Six of these carry the thin top of a robot's cover between two long stiffening bars, so 1,800 a year.

Datum: the underside of the 2 mm sheet, on the cover's centre line. The bars are 20 x 6 mm, lie flat against the sheet, and their inner edges are at ±175 mm. Your piece will be glued to the sheet and joined to both bars. It crosses four pressed beads, centred at ±92 and ±153 mm, each 30 mm wide and standing 3 mm down.

Someone may kneel in the middle with 500 N, and the sheet must not stay dented. Cables run 23 mm below the sheet.

A knee in the middle of a 350 mm span bends the rib with 500 × 350/4 = 44 N m, so it needs depth. I stand a 6 mm plate on edge and use almost all the height above the cables: 22 mm. That gives 90 MPa at mid-span, well inside what S235 bears.

Between the bars the upper edge lies flat on the sheet. At each end a step lets the rib lap 5 mm under the bar, and the weld there carries half the load, 250 N.

Four notches clear the beads. They are 32 mm wide and 3.5 mm deep, which leaves 1 mm at the sides and 0.5 mm below. The depth left is 18.5 mm, and at the inner notches the bending has fallen by over 40%, so mid-span still governs.

The outline is one laser cut. The lower corners are rounded to 3 mm to spare cables and hands.

The model, in build123d:

```python
"""Cross rib. Carries the top from bar to bar (RIB in the code), and is notched for the beads.

Drawn lying down: x runs across the cover from its centre line, y up from the sheet's underside, and z through the plate from its middle.
"""

from build123d import *

BEAD_W = 30
BEAD_DEPTH = 3
BEAD_X = (92, 153)
RIB = (20, 1440, 6)
RIB_X = 185
CROSS_RIB = (22, 6)
CROSS_RIB_LAP = 5
SIDES = (1, -1)


def outline(points):
    """A polygon; a third number rounds that corner."""
    with BuildSketch() as sketch:
        with BuildLine():
            Polyline(*[p[:2] for p in points], close=True)
        make_face()
        for x, y, r in (p for p in points if len(p) == 3 and p[2]):
            fillet(sketch.vertices().sort_by_distance((x, y, 0))[0], r)
    face = sketch.sketch.face()
    return face if face.normal_at().Z > 0 else -face


(height, t), inner = CROSS_RIB, RIB_X - RIB[0] / 2
half = [(inner + CROSS_RIB_LAP, -height, 3), (inner + CROSS_RIB_LAP, -RIB[2], 0), (inner, -RIB[2], 0), (inner, 0, 0)]
with BuildPart() as part:
    with BuildSketch():
        add(outline(half + [(-x, y, r) for x, y, r in reversed(half)]))
        with Locations(*[(side * x, 0) for side in SIDES for x in BEAD_X]):
            RectangleRounded(BEAD_W + 2, 2 * BEAD_DEPTH + 1, 1, mode=Mode.SUBTRACT)
    extrude(amount=t / 2, both=True)

result = part.part
```
